Two air pistons hold a swinging gun body against its stops. They need something on the body to push against.

Measured from the mid-plane along x:

- The body's two side plates have inner faces at x ±52 and are 25.4 mm thick. Each has a reamed 16 mm hole for this part, on one axis.
- The pistons are 20 mm across, of acetal, centred at x ±92.3. Each presses square to the axis with 190 N from air, plus a light spring.
- As the body swings 2°, the contact slides about 5 mm across each piston's face.
- Fixed brackets end at x ±105, and nothing may stand out beyond them.
- Between the plates there is room for a radius of 17.5 mm, as the jaw swings past.
- The part must not creep out sideways, and the fitters want no extra fasteners.
- 300 a year, in a dusty weld shop.

A round bar through both plates does the job, if something keeps it central. I turn the middle to 22.2 mm and leave shoulders at x ±51.75. Once the plates are screwed in place, they trap the pin between them, with no clip or screw. If the middle were exactly as long as the space, 104 mm, a pin that comes out long would hold the plates apart. The space itself may come out 0.3 mm narrow. The middle is therefore 103.5 ±0.1 mm long: the longest, 103.6 mm, still has 0.1 mm of play in the narrowest space, 103.7 mm.

The ends are 15.98 mm in 16 mm holes, so they slide in by hand. They stop at x ±103, 2 mm inside the brackets, give or take 0.25 mm of play, and pass right across the pistons' faces.

Strength is no concern. A 190 N push, 15 mm outside the plate, causes about 7 MPa. Wear is, because the pistons rub on the same lines for years. The pin is therefore of 42CrMo4, hardened and ground, which is kind to the acetal. The grinding wheel can't cut a sharp corner, and the radius that it leaves could ride on the edge of the plate's hole. Each end therefore has an undercut at its shoulder, 2 mm wide and 0.3 mm deep. The 15.4 mm left there raises the 7 MPa to about 8, and even three times that at the groove's corners would be little for this steel. Chamfers of 1 mm lead the ends into the plates.

The model, in CadQuery:

```python
"""Cross pin, drawn upright: the brief's x runs along Z here, with the mid-plane at z = 0."""

import cadquery as cq

T7_8 = 22.225
T1 = 25.4
BUSH_WALL = 2
PLATE_X = 52
CHEEK_X = PLATE_X + T1 + BUSH_WALL + 0.2
CHEEK_OUT = CHEEK_X + T1
RUN = 0.04
CROSS_PIN_D = 16
LEAD_IN = 0.5
END_PLAY = 0.5  # makes the middle 103.5, +-0.1, so that it never holds the plates apart
UNDERCUT_W = 2  # lets the grinding wheel run out at each shoulder
UNDERCUT_DEPTH = 0.3


def turn(*corners):
    """Revolves a half section of (radius, z) corners about Z."""
    return cq.Workplane("XZ").polyline(corners).close().revolve(360, (0, 0), (0, 1))


r, end, shoulder = (CROSS_PIN_D - RUN / 2) / 2, CHEEK_OUT - 2, PLATE_X - END_PLAY / 2
half = [(r - 1, end), (r, end - 1), (r, shoulder + UNDERCUT_W), (r - UNDERCUT_DEPTH, shoulder + UNDERCUT_W), (r - UNDERCUT_DEPTH, shoulder),
        (T7_8 / 2 - LEAD_IN, shoulder), (T7_8 / 2, shoulder - LEAD_IN)]

result = turn((0, end), *half, *[(x, -z) for x, z in half[::-1]], (0, -end))
```
